Requirements for the bottom plate of a robot arm's wrist, which also carries the pivot of one claw finger. Coordinates: x from the wrist pivot, front negative; y from the wrist's middle.

- M3 posts at x −14, y ±15, screwed from below.
- Two upright cheeks with tabs 9 mm wide and 3 ±0.15 mm thick, at x −8.45, y ±6.4.
- Idle finger's pivot: an M3 screw fixed upright at x −29, y 9. A stalled claw pushes it 12 N along x and 10 N along y, 3 mm above this plate's top face.
- The driven finger's servo horn turns about x −29, y −9. It hangs 0.5 mm below this plate's top face, reaches 18 mm forward and swings outward. Its centre screw must stay within reach from below.
- The wrist goes down to the table, so the plate should be thin.

2,000 a year, at low cost.

The horn hangs lower than the plate's top face, so the plate can't run under the whole claw. I end its main part at x −18.5, 7 mm behind the horn's hub, which also leaves the centre screw open to a screwdriver.

Only the idle finger's pivot needs support further forward. A tongue 10 mm wide carries it, centred on y 9 and ending 5 mm beyond the pivot's centre. The sideways push of 10 N acts 10.5 mm from the tongue's root: 105 N mm on a 10 × 3 mm section, or 2.1 MPa. The push along x acts 4.5 mm above the plate's middle and adds 12 × 4.5 / 15 = 3.6 MPa. Radii of 3 and 1.5 mm ease the inner corners at the root, where acrylic would start to crack.

So 3 mm acrylic is strong enough and keeps the wrist low. Laser cutting makes the outline without a tool.

The main part is 39 mm wide, with 2.9 mm between the post holes and the front edge. It narrows to 23 mm behind the posts. The cheeks' tabs enter slots of 9.15 × 3.25 mm.

CAD program (build123d, mm):

```python
"""Wrist sole."""

import math
from build123d import *

SHEET, SHEET_TOLERANCE = 3, 0.15  # extruded acrylic to ISO 7823-2; slots and screw lengths take its whole spread
M3_HOLE = 3.2
TAB_PLAY = 0.15
SLOT_W = SHEET + SHEET_TOLERANCE + 0.1
WASHER = 0.5
SIDE_PLAY = 0.25  # each pivot's lock nut is run up snug and backed off half a turn
SPACER = 4
HORN_SEAT = 11
TIE_LONG = 25
TIE_SHORT = 12
WALL_IN = (TIE_LONG + SHEET + TIE_SHORT) / 2
WALL_OUT = WALL_IN + SHEET
LINK_OFFSET, LINK_ANGLE = 20, 115  # short side of the front parallelogram
PLATE_R = 5
Y_UPPER = -WALL_OUT + HORN_SEAT - SHEET
Y_FORE_NEAR = Y_UPPER - WASHER - SHEET
Y_SUPPORT = -WALL_IN + TIE_LONG
Y_FORE_FAR = Y_SUPPORT
Y_CHEEK_NEAR = Y_FORE_NEAR + SHEET + SPACER
Y_CHEEK_FAR = Y_FORE_FAR - WASHER - SIDE_PLAY - SHEET
CHEEK_Y = (Y_CHEEK_FAR - Y_CHEEK_NEAR) / 2
WRIST_POST_X = -14
WRIST_POST_Y = 15
WRIST_SHOULDER = -9
WRIST_REAR = -2
WRIST_NECK = 11.5
SOLE_HALF, SOLE_FRONT = 19.5, -18.5
CHEEK_TAB_W = 9
CLAW_X = -29
MODULE = 1.5
TEETH = 12
CLAW_Y = MODULE * TEETH / 2


def polar(length, angle, origin=(0, 0)):
    return (origin[0] + length * math.cos(math.radians(angle)), origin[1] + length * math.sin(math.radians(angle)))


MAST = polar(LINK_OFFSET, LINK_ANGLE)


def rounded(corners):
    """A polygon through (x, y, radius) corners."""
    with BuildSketch(mode=Mode.PRIVATE) as shape:
        with BuildLine():
            Polyline([c[:2] for c in corners], close=True)
        make_face()
        for x, y, radius in corners:
            if radius:
                fillet(shape.vertices().sort_by_distance((x, y, 0))[0], radius)
    face = shape.face()
    return face if face.normal_at().Z > 0 else -face


def wrist_holes():
    """What both wrist plates have: holes for the two posts and slots for the cheeks."""
    with BuildSketch(mode=Mode.PRIVATE) as shape:
        with Locations((WRIST_POST_X, -WRIST_POST_Y), (WRIST_POST_X, WRIST_POST_Y)):
            Circle(M3_HOLE / 2)
        with Locations((MAST[0], -CHEEK_Y), (MAST[0], CHEEK_Y)):
            Rectangle(CHEEK_TAB_W + TAB_PLAY, SLOT_W)
    return shape.sketch


def wrist_rear(side, half):
    """The corners of a wrist plate behind its posts."""
    return [(WRIST_SHOULDER, side * half, 2.5), (WRIST_SHOULDER, side * WRIST_NECK, 1), (WRIST_REAR, side * WRIST_NECK, 3)][::-side]


# The tongue that carries the idler finger
tongue = [(SOLE_FRONT, CLAW_Y + PLATE_R, 1.5), (CLAW_X - PLATE_R, CLAW_Y + PLATE_R, PLATE_R - 0.5),
          (CLAW_X - PLATE_R, CLAW_Y - PLATE_R, PLATE_R - 0.5), (SOLE_FRONT, CLAW_Y - PLATE_R, 3)]
outline = rounded([(SOLE_FRONT, -SOLE_HALF, 2.5), *wrist_rear(-1, SOLE_HALF), *wrist_rear(1, SOLE_HALF), (SOLE_FRONT, SOLE_HALF, 2.5), *tongue])
holes = wrist_holes()
with BuildPart() as part:
    with BuildSketch():
        add(outline)
        add(holes, mode=Mode.SUBTRACT)
        with Locations((CLAW_X, CLAW_Y)):
            Circle(M3_HOLE / 2, mode=Mode.SUBTRACT)
    extrude(amount=SHEET)

result = part.part
```
